A lift-out basket for spent hulls, 467 mm wide inside, needs an end wall, 8,000 a year for left and right ends. From the centre of the frame tube that it hangs on, which carries a 27 mm sleeve there, a 1.2 mm slotted sheet forms the front 338 mm ahead, the floor 141 mm below, and a back that slants up from 72 mm ahead; 22.2 mm cross tubes meet the wall 70 mm up, at 2 and 214 mm ahead, each held by a 4.8 mm screw. A steel hook is fixed by an M4 bolt 13 mm ahead and 34 mm up, and by a 3.5 mm tapping screw 22 mm ahead and 21 mm down, and the basket must lean on the front of a second 22.2 mm frame tube, 67 mm ahead and 154 mm down. It holds 5 kg, is lifted by hand at its ends, and stays outdoors.

A thin polypropylene moulding can hold the sheet, seat the tubes and form the grip in one piece. It needs a UV-stabilised grade, as plain polypropylene turns brittle in the sun. The web is 3 mm thick, and a 2.5 mm flange, 20 mm wide, runs round most of its edge and stiffens it. Flange, groove and sockets are the same on both faces, so one mould makes both hands.

The sheet lies in a groove 3 mm wide at the mouth that narrows to about 1.5 mm, which leads the 1.2 mm edge in and then holds it closely. Three windows in the groove let the sheet's tabs through to be folded over. Round sockets take the cross tubes, with screw holes in their floors.

The hand slot is 110 × 25 mm, and its raised rim spreads the load on the fingers. The rear edge is cut away round the hanging tube. Below it the flange runs on as a heel that leans on the lower tube and reaches 23 mm below its centre.

The part in FreeCAD (millimetres):

```python
"""Basket side. One moulding for both hands: a web with the same flange, groove and sockets on each face.

Drawn level, the front toward -X and up toward +Y; the centre of the hanging tube is at (-183.7, 65.2).
"""

import math

import FreeCAD as App
import Part
from FreeCAD import Vector

DRAFT = 0.75
LOWER_TUBE = Vector(-236, -123, 0)  # the tube that the heel leans on, in the machine's axes; LEAN is its place in the level basket's
TUBE_D = 22.2
TILT = 8
FRONT, REAR, BOTTOM, TOP, THROAT, EAR = -526, -172, -80, 149, -200, 83
TOP_R, BOTTOM_R, EAR_R, FLOOR_R = 90, 40, 14, 20
PANEL_T, FLANGE_T, FLANGE_HALF = 3, 2.5, 10
GROOVE_IN, GROOVE_W, GROOVE_RIB, GROOVE_HALF = 4.5, 3, 2, 7
GROOVE_TAPER = 7.5  # leads the grid in
BACK_FOOT = -256
HEEL_DROP = 22
HAND_SLOT, HAND_SLOT_AT = (110, 25), (-308, 127)
CROSS_TUBES = [(-398, TOP - EAR_R), (REAR - EAR_R, TOP - EAR_R)]
HOOK_BOLT, HOOK_SCREW = Vector(-197, 99, 0), Vector(-206, 44, 0)
EJECTOR_MARKS = [(-451, 130), (-412, 88), (-350, 100), (-300, 88), (-252, 102), (-252, 34), (-300, 34), (-350, 34),
                 (-412, -22), (-360, -22), (-252, -22), (-402, -64), (-350, -64), (-300, -64), (-508, 60), (-508, -40)]
GRID_T = 1.2
LIP_ANGLE = 72
TABS = (180, 370, 560)
TAB_W = 10
UP = Vector(0, 0, 1)
LEAN = App.Rotation(UP, -TILT).multVec(LOWER_TUBE)


def path(*corners):
    """The edges of a line through corners, each given as x, y and radius."""
    points = [Vector(x, y, 0) for x, y, _ in corners]
    edges, start = [], points[0]
    for i in range(1, len(points) - 1):
        corner, radius = points[i], corners[i][2]
        into = (corner - points[i - 1]).normalize()
        out = (points[i + 1] - corner).normalize()
        half = into.getAngle(out) / 2
        setback = radius * math.tan(half)
        leave, resume = corner - into * setback, corner + out * setback
        edges.append(Part.LineSegment(start, leave).toShape())
        if radius:
            middle = corner + (out - into).normalize() * (radius / math.cos(half) - radius)
            edges.append(Part.Arc(leave, middle, resume).toShape())
        start = resume
    edges.append(Part.LineSegment(start, points[-1]).toShape())
    return edges


def band(line, width, base, tip, taper=DRAFT):
    """A drafted strip with round ends along a line, with its full width at the base."""
    wide = width / 2
    narrow = wide - abs(tip - base) * math.tan(math.radians(taper))

    def section(edge, parameter, left, right):
        at, along = edge.valueAt(parameter), edge.tangentAt(parameter)
        side = Vector(-along.y, along.x, 0)
        corners = [
            at + side * (wide * left) + UP * base,
            at + side * (narrow * left) + UP * tip,
            at + side * (narrow * right) + UP * tip,
            at + side * (wide * right) + UP * base,
        ]
        return Part.Face(Part.makePolygon(corners + corners[:1]))

    # round ends
    first, last = line[0], line[-1]
    start, end = first.FirstParameter, last.LastParameter
    pieces = [
        section(first, start, 1, 0).revolve(first.valueAt(start), UP, 180),
        section(last, end, 0, -1).revolve(last.valueAt(end), UP, 180),
    ]
    for edge in line:
        start, end = edge.FirstParameter, edge.LastParameter
        face = section(edge, start, 1, -1)
        if isinstance(edge.Curve, Part.Circle):
            pieces.append(face.revolve(edge.Curve.Center, edge.Curve.Axis, math.degrees(end - start)))
        else:
            pieces.append(face.extrude(edge.valueAt(end) - edge.valueAt(start)))
    return pieces[0].multiFuse(pieces[1:]).removeSplitter()


def cones(places, d, base, tip):
    """Drafted discs with their full diameter at the base."""
    height = abs(tip - base)
    narrow = d / 2 - height * math.tan(math.radians(DRAFT))
    return [Part.makeCone(d / 2, narrow, height, Vector(*place) + UP * base, UP * (tip - base)) for place in places]


def cylinders(places, d, bottom, top):
    return [Part.makeCylinder(d / 2, top - bottom, Vector(*place) + UP * bottom) for place in places]


def hand(base, tip, margin=0):
    length, width = HAND_SLOT
    x, y = HAND_SLOT_AT
    reach = (length - width) / 2
    return band(path((x - reach, y, 0), (x + reach, y, 0)), width + 2 * margin, base, tip)


def groove_line(gap=0):
    """The middle of the groove that holds the grid: lip, front, floor and back wall."""
    x, y = FRONT + GROOVE_IN, BOTTOM + GROOVE_IN
    foot = Vector(BACK_FOOT, y, 0)
    back = (HOOK_BOLT - foot).normalize()
    end = HOOK_BOLT - back * gap

    def lip(angle):
        a, r = math.radians(angle), TOP_R - GROOVE_IN
        return Vector(FRONT + TOP_R + r * math.cos(a), TOP - TOP_R + r * math.sin(a), 0)

    return [Part.Arc(lip(180 - LIP_ANGLE), lip(180 - LIP_ANGLE / 2), Vector(x, TOP - TOP_R, 0)).toShape()] + path(
        (x, TOP - TOP_R, 0),
        (x, y, BOTTOM_R - GROOVE_IN),
        (foot.x, foot.y, FLOOR_R),
        (end.x, end.y, 0),
    )


inset, heel = FLANGE_T / 2, LEAN.x - (TUBE_D + FLANGE_T) / 2  # the heel leans on the lower tube
sill = LEAN.y + TUBE_D / 2 + 2

# The middle of the flange from the ear over the top and down the front to the bottom.
rim = [
    (REAR - inset, HOOK_BOLT.y, 0),
    (REAR - inset, TOP - inset, EAR_R - inset),
    (FRONT + inset, TOP - inset, TOP_R - inset),
    (FRONT + inset, BOTTOM + inset, BOTTOM_R - inset),
]
flange = path(
    *rim,
    (heel, BOTTOM + inset, 3),
    (heel, LEAN.y - HEEL_DROP, 0),
)
outline = path(
    *rim,
    (heel - 16, BOTTOM + inset, 0),
    (heel, LEAN.y - HEEL_DROP, 0),
    (heel, sill, 1),
    (THROAT, sill, BOTTOM_R),
    (THROAT, EAR, 2),
    (REAR - inset, EAR, 4),
    rim[0],
)
web = Part.Face(Part.Wire(outline)).extrude(UP * (PANEL_T / 2))
groove = groove_line()

side = web.multiFuse([
    band(flange, FLANGE_T, 0, FLANGE_HALF),
    *cones(CROSS_TUBES, TUBE_D + 4.8, 0, FLANGE_HALF),
    band(groove, GROOVE_W + 2 * GROOVE_RIB, 0, GROOVE_HALF),
    *cones([HOOK_BOLT, HOOK_SCREW], 9, 0, GROOVE_HALF),
    hand(0, 5, FLANGE_T),
]).removeSplitter()
side = side.cut(band(groove_line(7), GROOVE_W, GROOVE_HALF, PANEL_T / 2, GROOVE_TAPER))
side = side.cut(hand(5, 0))
for distance in TABS:
    for edge in groove:
        if distance <= edge.Length:
            break
        distance -= edge.Length
    at = edge.getParameterByLength(distance)
    length, width, height = TAB_W + 2, GRID_T + 0.5, PANEL_T + 1
    tab = Part.makeBox(length, width, height, Vector(-length / 2, -width / 2, -height / 2))
    tab.Placement = App.Placement(edge.valueAt(at), App.Rotation(Vector(1, 0, 0), edge.tangentAt(at)))
    side = side.cut(tab)
for socket in cones(CROSS_TUBES, TUBE_D + 0.5, FLANGE_HALF, PANEL_T / 2):
    side = side.cut(socket)
for places, d in ((CROSS_TUBES, 5.3), ([HOOK_BOLT], 4.3), ([HOOK_SCREW], 2.7)):
    for hole in cylinders(places, d, -FLANGE_HALF - 1, FLANGE_HALF + 1):
        side = side.cut(hole)
for mark in cylinders(EJECTOR_MARKS, 8, PANEL_T / 2 - 0.3, PANEL_T / 2 + 0.3):
    side = side.cut(mark)

result = side.fuse(side.mirror(Vector(0, 0, 0), UP)).removeSplitter()
Part.show(result)
```
